The side guard has a tall window, and I need the pane for it.

- Opening: 573 wide, 1,942 high. The two corners toward the machine are cut off by 140 × 140; corners there are rounded 20, the other two 45.
- The guard is hollow, 30 mm between its sheets. A steel frame round the opening stands 22 up from the front sheet; pane and seal share what is left before the back sheet, which has the same opening.
- Tubes run 20 mm outside the opening at the top, the bottom and the rear edge.
- The pane must not shatter or push out if the robot drops or throws a 3.6 kg block at it. People watch the work through it, in some glare. Coolant splashes; the shop's temperature moves by up to 30 °C.

Quantity: 25 a year.

Glass could shatter and acrylic may crack, so the pane is polycarbonate, tinted against glare.

Coolant is its weak spot: over the years it makes bare polycarbonate brittle, and the pane could then shatter after all. So the sheet is bought with a hard coat on both faces, one that its maker allows for the shop's coolant. The routed edges stay bare, so a pane that is crazed or cracked, or has reached the age that the maker gives, must be replaced.

Of the 8 mm behind the frame, 6 go to the pane and 2 to a squeezed foam tape. The back sheet then traps it.

It overlaps the opening by 18 mm all round, so a blow has to bend it a long way before an edge slips out. Whether it holds a thrown block is still to be tested. The outline is 609 × 1,978 mm; its two cut-off corners grow to about 151 × 151 mm, and the radii to 38 and 63 mm.

The overlap stops 2 mm short of the tubes. Polycarbonate grows more than steel: (65 − 12) × 10⁻⁶ × 1,978 × 30 = 3.1 mm, or 1.6 at each end, which fits.

It is routed from flat sheet. There are no holes, so no screw can start a crack.

The model, in OpenSCAD:

```openscad
// Wing pane.

$fn = 96;

LEFT_WINDOW = [-535, 38, 118, 2060];  // front, rear, low, high
LEFT_WINDOW_FACET = 140;
WINDOW_CORNER = 45;
FACET_CORNER = 20;
PANE = 6;  // tinted polycarbonate, bought with a hard coat on both faces against coolant
PANE_LAP = 18;

function seen_from_behind(p) = [-p[0], p[1]];

module left_window(grow = 0) {
    front = LEFT_WINDOW[0];
    rear = LEFT_WINDOW[1];
    low = LEFT_WINDOW[2];
    high = LEFT_WINDOW[3];
    cut = LEFT_WINDOW_FACET;
    // from a facet's corner to where its rounding starts
    run = FACET_CORNER * tan(45 / 2);

    hull()
        for (end = [[low, 1], [high, -1]]) {
            y = end[0];
            inward = end[1];
            translate(seen_from_behind([rear - WINDOW_CORNER, y + inward * WINDOW_CORNER]))
                circle(r = WINDOW_CORNER + grow);
            translate(seen_from_behind([front + cut + run, y + inward * FACET_CORNER]))
                circle(r = FACET_CORNER + grow);
            translate(seen_from_behind([front + FACET_CORNER, y + inward * (cut + run)]))
                circle(r = FACET_CORNER + grow);
        }
}

linear_extrude(height = PANE)
    left_window(PANE_LAP);
```
